Take the rear end face of a motor's frame as datum: this part closes that end, watertight, and carries the shaft's rear bearing and the encoder. The frame is 128 mm across with a 114.5 H7 bore 6.5 mm deep, and four M5 bolts at (-55, 30) mm and its quarter turns (all places are seen from the front, y up) arrive from the front, pull 5.9 kN each and end 8.5 mm behind the datum; the bearing, 47 x 14 mm, has its front face 10 mm in front, must slide, and is pushed forward by a wave washer 2.2 mm high, with 399 N sideways, while leads pass between 32 and 52 mm radius up to 5 mm in front. Behind the bearing the shaft, 14 mm thick, runs on through this part to the encoder. An encoder cover with a 76.5 mm bore seats 9 mm behind, held by M3 screws at (-44, -27) mm and its quarter turns that reach 5.5 mm in, and the encoder's holder needs two M3 threads at (0, ±34) mm, 14.5 mm behind; we need 12,000 a year.

Two spigots and a bearing seat must share one axis, so this is an A380 die casting turned on both sides. The front spigot is 114.45 mm across and the rear one 76.35 mm. Each is 5.5 mm long with an O-ring groove.

The bearing seat is 16.2 mm deep: 14 mm for the bearing and 2.2 mm for the washer. Its hub has a 4 mm wall and stands on a 3.5 mm floor, stiffened by six ribs. The ribs stop 0.5 mm behind the datum, clear of the leads.

The M5 threads run through the full 9 mm, so the bolts hold over about 8 mm: the grooves take an eighth of the cylinder, and 5.9 kN on 7/8 × π × 5 × 8 mm² is 54 MPa in shear. The cover's M3 holes are blind, with bosses on the inside to keep them closed, so no water follows the screws. Two small posts on the rear spigot's inner wall carry the encoder's holder.

The part in build123d (millimetres):

```python
"""Rear bracket.

z runs along the shaft toward the front, from 0 at the motor's front mounting face, and y is up.
The frame's rear end face, the brief's datum, is at z = -134 (FRAME_END).
"""

import functools
import math
from build123d import *

STOCK = 0.5  # on die-cast faces that are machined
DRAFT = 1.5
CORE_DRAFT = 3
LEAD_IN = 0.5
EDGE_BREAK = 0.3  # on the rim
CAST_BREAK = EDGE_BREAK + STOCK  # beside a machined face, so that the cut runs out in it
SPIGOT_PLAY = 0.05
COVER_PLAY = 0.15
M3_BLIND = 7.5  # thread depth
FLANGE = 130
FLANGE_T = 12
RIB_T = 3.5  # six ribs round the bearing hub
SPIGOT_L = 5.5  # both spigots
SPIGOT_WALL = 3.8
FRAME_L = 122
FRAME_END = -FLANGE_T - FRAME_L
FRAME_HALF = 64
SIDE_HALF = 37.8
CORNER_R = 60.5
REGISTER_D = 114.5  # the frame's bore
TIE_AT = (-55, 30)  # the first of the four M5 bolts
BRACKET_T = 4
BRACKET_FOOT = 60.5
JOINT_Z = -143
BRACKET_WALL = 3.5
BRACKET_ROOM_D = 86
REAR_HUB_D = 55
SHAFT_HOLE = 24
TIE_BOSS_R = 5.5
COVER_SPIGOT_D = 76.5
COVER_SPIGOT_BORE = 68
PAD_HALF = 50
PAD_SPAN = (-33, 22)
PAD_ROUND = 46.5
COVER_SCREW_AT = (-44, -27)
REAR_BEARING = (20, 47, 14)  # 6204
REAR_BEARING_Z = -124
REAR_BEARING_BACK = REAR_BEARING_Z - REAR_BEARING[2]
WAVE_H = 2.2  # as fitted
FRAME_O_RING = (111, 2)
COVER_O_RING = (74, 1.5)
O_RING_FROM = 1.4  # from the spigot's shoulder to its groove
SQUEEZED = 0.77  # groove depth over cord
GROOVE_WIDTH = 1.35  # over cord
GIMBAL_Z = JOINT_Z - SPIGOT_L
GIMBAL_THREAD = 5.5
GIMBAL_OUTER_R = 34


def pinwheel(x, y):
    return [(x, y), (y, -x), (-x, -y), (-y, x)]


def level(z):
    return Plane.XY.offset(z)


def half_section(*points):
    """The face that is revolved about z, from its (radius, z) corners."""
    return Face(Wire.make_polygon([(r, 0, z) for r, z in points]))


def lean(depth, angle=CORE_DRAFT):
    return abs(depth) * math.tan(math.radians(angle))


def drafted(sketch, z, to, angle, blend=0, bevel=0):
    """A prism from z to another level, leaning in all round; blend rounds its far end, or bevel chamfers it."""
    prism = Solid.extrude(sketch.face().translate((0, 0, z)), (0, 0, to - z))
    flanks = [face for face in prism.faces() if abs(face.normal_at().Z) < 0.1]
    prism = prism.draft(flanks, Plane(origin=(0, 0, z), z_dir=(0, 0, to - z)), angle)
    rim = prism.edges().filter_by_position(Axis.Z, to - 0.01, to + 0.01)
    if bevel:
        return prism.chamfer(bevel, None, rim)
    return prism.fillet(blend, rim) if blend else prism


CORE_HOLE = {3: 2.5, 4: 3.3, 6: 5}


def run_out(d):
    """Drilled length under a blind thread."""
    return 2 * (d - CORE_HOLE[d])


def blind_holes(places, d, mouth, depth, way):
    """Tapped holes along z, each with the drill's run-out and point."""
    core, floor = CORE_HOLE[d], depth + run_out(d)
    steps = [(0, 0), (d / 2, 0), (d / 2, depth), (core / 2, depth), (core / 2, floor), (0, floor + 0.182 * core)]
    hole = Solid.revolve(half_section(*[(r, mouth + way * z) for r, z in steps]), 360, Axis.Z)
    return [Pos(x, y) * hole for x, y in places]


def spigot_outline(d, shoulder, way, cord, play=SPIGOT_PLAY):
    """A spigot's flank from its shoulder to its tip, with the O-ring groove and the lead-in."""
    r, root = (d - play) / 2, d / 2 - SQUEEZED * cord
    steps = [(r, 0), (r, O_RING_FROM), (root, O_RING_FROM), (root, O_RING_FROM + GROOVE_WIDTH * cord), (r, O_RING_FROM + GROOVE_WIDTH * cord),
             (r, SPIGOT_L - LEAD_IN), (r - LEAD_IN, SPIGOT_L)]
    return [(x, shoulder + way * z) for x, z in steps]


TIE_HOLES = pinwheel(*TIE_AT)
COVER_HOLES = pinwheel(*COVER_SCREW_AT)
GIMBAL_OUTER = [(0, GIMBAL_OUTER_R), (0, -GIMBAL_OUTER_R)]
FAR = 95  # a radius outside every casting
UPRIGHT = (Align.CENTER, Align.CENTER, Align.MIN)


def cross_outline(half):
    """Four sides and four recessed corners, as the frame has them."""
    with BuildSketch() as outline:
        Rectangle(2 * half, 2 * SIDE_HALF)
        Rectangle(2 * SIDE_HALF, 2 * half)
        Circle(CORNER_R)
    return outline.sketch


def pad_outline():
    """The cover's joint face: a pinwheel that passes the tie bolts."""
    with BuildSketch() as outline:
        Circle(PAD_ROUND)
        with PolarLocations(0, 4):
            with Locations((-PAD_HALF, PAD_SPAN[0])):
                Rectangle(PAD_HALF / 2, PAD_SPAN[1] - PAD_SPAN[0], align=Align.MIN)
        fillet(outline.vertices(), 2)
    return outline.sketch


WAVE_SEAT = REAR_BEARING_BACK - WAVE_H
BRACKET_BACK = FRAME_END - BRACKET_T
BRACKET_PARTING = BRACKET_BACK + EDGE_BREAK


@functools.cache
def bracket_casting():
    spigot, room, hub, floor = REGISTER_D / 2, BRACKET_ROOM_D / 2, REAR_HUB_D / 2, JOINT_Z + BRACKET_WALL
    tip, ring_end = FRAME_END + SPIGOT_L + STOCK, GIMBAL_Z - STOCK
    with BuildSketch() as plate:
        add(cross_outline(FRAME_HALF))
        with Locations((0, -BRACKET_FOOT - 0.3)):
            Rectangle(FLANGE, 10, align=(Align.CENTER, Align.MAX), mode=Mode.SUBTRACT)
        fillet(plate.vertices(), 1)
    with BuildPart() as casting:
        add(drafted(plate.sketch, BRACKET_PARTING, FRAME_END + STOCK, DRAFT, bevel=CAST_BREAK))
        add(drafted(plate.sketch, BRACKET_PARTING, BRACKET_BACK, 45))
        add(drafted(pad_outline(), BRACKET_BACK, JOINT_Z - STOCK, DRAFT, bevel=CAST_BREAK))
        with BuildSketch(mode=Mode.PRIVATE) as bosses:
            with Locations(*TIE_HOLES):
                Circle(TIE_BOSS_R)
        add([drafted(face, BRACKET_PARTING, JOINT_Z - STOCK, CORE_DRAFT, bevel=CAST_BREAK) for face in bosses.faces()])
        # Both spigots and the room round the bearing hub
        revolve(half_section((spigot + STOCK + lean(SPIGOT_L), FRAME_END), (spigot + STOCK, tip), (spigot - SPIGOT_WALL, tip), (spigot - SPIGOT_WALL - lean(SPIGOT_L), FRAME_END)), Axis.Z)
        revolve(half_section((COVER_SPIGOT_D / 2 + STOCK + lean(SPIGOT_L), JOINT_Z), (COVER_SPIGOT_D / 2 + STOCK, ring_end), (0, ring_end), (0, JOINT_Z)), Axis.Z)
        revolve(half_section((0, JOINT_Z), (COVER_SPIGOT_BORE / 2 - 0.4, JOINT_Z), (COVER_SPIGOT_BORE / 2, ring_end), (0, ring_end)), Axis.Z, mode=Mode.SUBTRACT)
        with Locations(*[(x, y, ring_end) for x, y in GIMBAL_OUTER]):
            Cone(3.2, 3.5, JOINT_Z - ring_end, align=UPRIGHT)
        revolve(half_section((0, floor), (room - 2.3, floor), (room - 0.3, floor + 2), (room, FRAME_END), (spigot - SPIGOT_WALL - lean(SPIGOT_L), FRAME_END),
                             (spigot - SPIGOT_WALL, tip), (0, tip)), Axis.Z, mode=Mode.SUBTRACT)
        revolve(half_section((0, floor), (hub + 2.3, floor), (hub + 0.8, floor + 1.5), (hub, REAR_BEARING_Z + STOCK), (0, REAR_BEARING_Z + STOCK)), Axis.Z)
        with BuildSketch(level(floor)):
            with PolarLocations((hub + room) / 2, 6):
                Rectangle(room - hub + 4, RIB_T)
        extrude(amount=FRAME_END - floor - 0.5, taper=CORE_DRAFT)
        with Locations(*[(x, y, FRAME_END - 1) for x, y in COVER_HOLES]):
            Cone(4.3, 4, 4, align=UPRIGHT)
        revolve(half_section((0, REAR_BEARING_Z + STOCK), (REAR_BEARING[1] / 2 - 0.4, REAR_BEARING_Z + STOCK), (REAR_BEARING[1] / 2 - STOCK - 0.6, WAVE_SEAT + STOCK),
                             (SHAFT_HOLE / 2 - 0.4, WAVE_SEAT + STOCK), (SHAFT_HOLE / 2 - 0.7, JOINT_Z), (0, JOINT_Z)), Axis.Z, mode=Mode.SUBTRACT)
        # Cored leads for the drills
        with Locations(*[(x, y, JOINT_Z - STOCK) for x, y in COVER_HOLES]):
            Cone(1.15, 0.9, M3_BLIND + STOCK, align=UPRIGHT, mode=Mode.SUBTRACT)
        with Locations(*[(x, y, JOINT_Z - STOCK) for x, y in TIE_HOLES]):
            Cone(1.9, 1.5, FRAME_END - JOINT_Z + 2 * STOCK, align=UPRIGHT, mode=Mode.SUBTRACT)
    return casting.part


BRACKET_SPIGOT = spigot_outline(REGISTER_D, FRAME_END, 1, FRAME_O_RING[1])
COVER_SPIGOT = spigot_outline(COVER_SPIGOT_D, JOINT_Z, -1, COVER_O_RING[1], COVER_PLAY)
BRACKET_BORES = [(REAR_BEARING[1] / 2 + LEAD_IN, REAR_BEARING_Z), (REAR_BEARING[1] / 2, REAR_BEARING_Z - LEAD_IN), (REAR_BEARING[1] / 2, WAVE_SEAT),
                 (SHAFT_HOLE / 2, WAVE_SEAT), (SHAFT_HOLE / 2, JOINT_Z)]

with BuildPart() as bracket:
    add(bracket_casting())
    revolve(half_section((FAR, FRAME_END), *BRACKET_SPIGOT, (35, BRACKET_SPIGOT[-1][1]), (35, REAR_BEARING_Z), *BRACKET_BORES, (0, JOINT_Z), (0, -120), (FAR, -120)), Axis.Z, mode=Mode.SUBTRACT)
    revolve(half_section((FAR, JOINT_Z), *COVER_SPIGOT, (0, GIMBAL_Z), (0, -152), (FAR, -152)), Axis.Z, mode=Mode.SUBTRACT)
    with Locations(*[(x, y, FRAME_END) for x, y in TIE_HOLES]):
        Hole(2.5, 10)  # M5
    add(blind_holes(COVER_HOLES, 3, JOINT_Z, M3_BLIND, 1), mode=Mode.SUBTRACT)
    add(blind_holes(GIMBAL_OUTER, 3, GIMBAL_Z, GIMBAL_THREAD, 1), mode=Mode.SUBTRACT)

result = bracket.part
```
